- The quick-change plate that a renter's module is bolted to. It is pushed by hand into a guide under a drone, either way round.
- Module: 2 kg at most, flat top, four M3 clearance holes at 18 by 34 mm. It is at most 190 mm wide in x, to pass between the knobs of the spring pin and the lock screw.
- Datum: the guide's roof, z = 0, midway along its 70 mm lips; the roof runs on 10 mm ahead of them. The plate enters from −y.
- Guide: 43.5 mm wide at the roof, narrowing at 45° to 30 at z = −6.7, then straight down to z = −9.
- Stop: a screw head at y = 28.25.
- Spring pin: 3 mm, from +x at y = −10, z = −3.5. Its tip rests at x = 15.5 and can be pushed back 4.5 mm. Nobody should have to pull it to fit the plate.
- Lock screw: a cone point from −x at y = 0, z = −5.5.
- Hard landings load it with up to 264 N; grit gets in. 300 a year.

It slides in grit, so it is milled from 6061 bar and hard anodised. It is 38 mm wide with 45° flanks under a 2.5 mm land, which leaves about 0.1 mm at the guide's roof and at each flank, or 0.24 mm of play up and down. The lock screw presses on a flank and takes that up.

Both ends narrow to 29 mm by 30° ramps. The leading end passes inside the pin's tip at x = 15.5, and the ramp then pushes the pin aside. At 56.5 mm long, the plate meets the stop as the pin drops into a 3.5 mm slot. There are two slots, at (15.5, −10) and (−15.5, 10), so it latches either way round.

The plate is 10 mm thick. Its lower face therefore stands about 1 mm below the guide, and a wide module doesn't rub there. Four M3 threads go right through.

The model, in FreeCAD:

```python
"""Payload plate. It hangs under z = 0."""

import math
import FreeCAD as App
import Part
from FreeCAD import Vector

DOVETAIL_W = 38
DOVETAIL_NECK = 29
DOVETAIL_LAND = 2.5
PAYLOAD_L, PAYLOAD_T, PAYLOAD_NOSE, PAYLOAD_RAMP, PAYLOAD_HOLE = 56.5, 10, 14.5, 30, (9, 17)
CATCH_Y = -10
CATCH_SLOT = 3.5
CATCH_X = 15.5


def four(x, y):
    return [(x, y), (-x, y), (-x, -y), (x, -y)]


def both_sides(half):
    """An outline from the corners of its right half."""
    return [*half, *((-x, y) for x, y in half[::-1])]


PAYLOAD_FLANK = (DOVETAIL_W - DOVETAIL_NECK) / 2
NOTCHES = [(CATCH_X, CATCH_Y), (-CATCH_X, -CATCH_Y)]  # the plate latches either way round


def payload_outline(inset=0.0):
    """Its ramps lead it into the guide, and push the spring pin aside."""
    half, end = DOVETAIL_W / 2, PAYLOAD_L / 2
    ramp = math.radians(PAYLOAD_RAMP)
    shoulder = end - (half - PAYLOAD_NOSE) / math.tan(ramp)
    # each corner moves in along the bisector of its two sides
    nose = PAYLOAD_NOSE - inset * math.tan((math.pi / 2 - ramp) / 2)
    shoulder -= inset * math.tan(ramp / 2)
    half -= inset
    end -= inset
    points = [Vector(x, y, 0) for x, y in both_sides([(nose, -end), (half, -shoulder), (half, shoulder), (nose, end)])]
    return Part.Face(Part.makePolygon(points + points[:1]))


def notch(x, y):
    """A slot with a round inner end, open at the plate's side."""
    r = CATCH_SLOT / 2
    a, b = Vector(x, y + r, 0), Vector(x, y - r, 0)
    inner = Vector(x - math.copysign(r, x), y, 0)
    arc = Part.Arc(a, inner, b).toShape()
    sides = Part.makePolygon([b, Vector(1.5 * x, y - r, 0), Vector(1.5 * x, y + r, 0), a])
    return Part.Face(Part.Wire([arc, *sides.Edges])).extrude(Vector(0, 0, -PAYLOAD_T))


depth = DOVETAIL_LAND + PAYLOAD_FLANK
plate = payload_outline().extrude(Vector(0, 0, -depth))
bottom_edges = [e for e in plate.Edges if abs(e.CenterOfMass.z + depth) < 0.001]
plate = plate.makeChamfer(PAYLOAD_FLANK, bottom_edges)
plate = plate.fuse(payload_outline(PAYLOAD_FLANK).extrude(Vector(0, 0, -PAYLOAD_T))).removeSplitter()

cutters = [notch(x, y) for x, y in NOTCHES]
cutters += [Part.makeCylinder(1.5, PAYLOAD_T, Vector(x, y, -PAYLOAD_T)) for x, y in four(*PAYLOAD_HOLE)]
plate = plate.cut(cutters).removeSplitter()

result = plate
Part.show(result)
```
